Two upright walls, 400 a year, close the front and rear of a small tracked chassis's hollow centre frame and hold its floor and roof apart. Measure from the slew axis, x across and y outward, and z from the floor's upper face. The roof's underside is level at z = 22 mm out to x = ±59, then falls at 19 degrees. The roof's edge runs at y = 63.5 for the middle 40 mm, slants out to y = 86 at x = ±56, and continues straight to the roof's outer end at x = ±119. The floor is 2 mm thick and has slots of 10.6 x 2.6 mm at x = ±76, y = 83. A tube of 55 mm outer radius stands on the axis. The wall must keep soil out and leave room for a weld along the roof's edge.

The wall follows the roof's edge 2 mm inside it, so a fillet weld has a ledge to sit on. That path has four corners of 32 degrees, and a single laser-cut strip of 2 mm S235 folded four times covers it with no joint to seal. The inner bend radius is 3 mm.

In the middle the wall is 22 mm high and passes 4.5 mm clear of the tube. Toward its ends, at x = ±118.5, the upper edge is cut to the roof's slope and runs down to 1.3 mm. The roof runs on to x = ±119, and a wall that stopped at x = ±114 would leave a slot 5 mm long and 3 to 1.3 mm high open to soil past each end. The weld is carried round the wall's tip and on along the roof's outer end, which otherwise stays open to soil, 1.3 mm above the floor. The frame's side walls stop at x = ±114 and leave the same slot into the same hollow, so their designer is asked to lengthen them to x = ±118.5 too. The fit under the sloping roof is close, 0.05 mm, so the weld has little to bridge. Two tabs, 10 mm long, drop into the floor and stop 0.2 mm short of its underside. The piece is symmetrical, so front and rear share one blank.

The model, in build123d:

```python
"""End web. The front web; turned half round it is the rear one. z counts from the ground; the floor's upper face is at z = 56."""

import math
from build123d import *

SHEET = 2
BEAM_TOP = 54
TOP_Z = 80
CREASE_X = 59
SLOPE = 19
FLOOR_Z = BEAM_TOP + SHEET
WAIST, KNEE, LEG_Y = (20, 63.5), 56, 86  # the edge of the top skin
WEB_IN = 2
WEB_END = 118.5  # just short of the roof's outer end, so that the weld closes round the tip
TAB_L = 10
TAB_X = 76
LEG = Plane((CREASE_X, 0, TOP_Z), x_dir=(math.cos(math.radians(SLOPE)), 0, -math.sin(math.radians(SLOPE))), z_dir=(math.sin(math.radians(SLOPE)), 0, math.cos(math.radians(SLOPE))))
END_WEB_Y, END_WEB_LEG_Y = WAIST[1] - WEB_IN, LEG_Y - WEB_IN

half = [(WAIST[0] + 0.5, END_WEB_Y), (KNEE + 0.5, END_WEB_LEG_Y), (WEB_END, END_WEB_LEG_Y)]
lean = SHEET * math.tan(math.atan2(END_WEB_LEG_Y - END_WEB_Y, KNEE - WAIST[0]) / 2)
back = [(x + lean * (x < WEB_END), y - SHEET) for x, y in half]
with BuildPart() as web:
    with BuildSketch(Plane.XY.offset(FLOOR_Z)) as plan:
        Polygon((0, END_WEB_Y - SHEET), *back, *half[::-1], (0, END_WEB_Y), align=None)
        for (x, y), radius in ((half[0], 3), (back[0], 3 + SHEET), (half[1], 3 + SHEET), (back[1], 3)):
            fillet(plan.vertices().sort_by_distance((x, y))[0], radius)
    extrude(amount=TOP_Z - SHEET - FLOOR_Z)
    split(bisect_by=LEG.offset(-SHEET - 0.05), keep=Keep.BOTTOM)
    with Locations((TAB_X, END_WEB_LEG_Y - SHEET / 2, FLOOR_Z)):
        Box(TAB_L, SHEET, 2 * SHEET - 0.4)
    mirror(about=Plane.YZ)

result = web.part
```
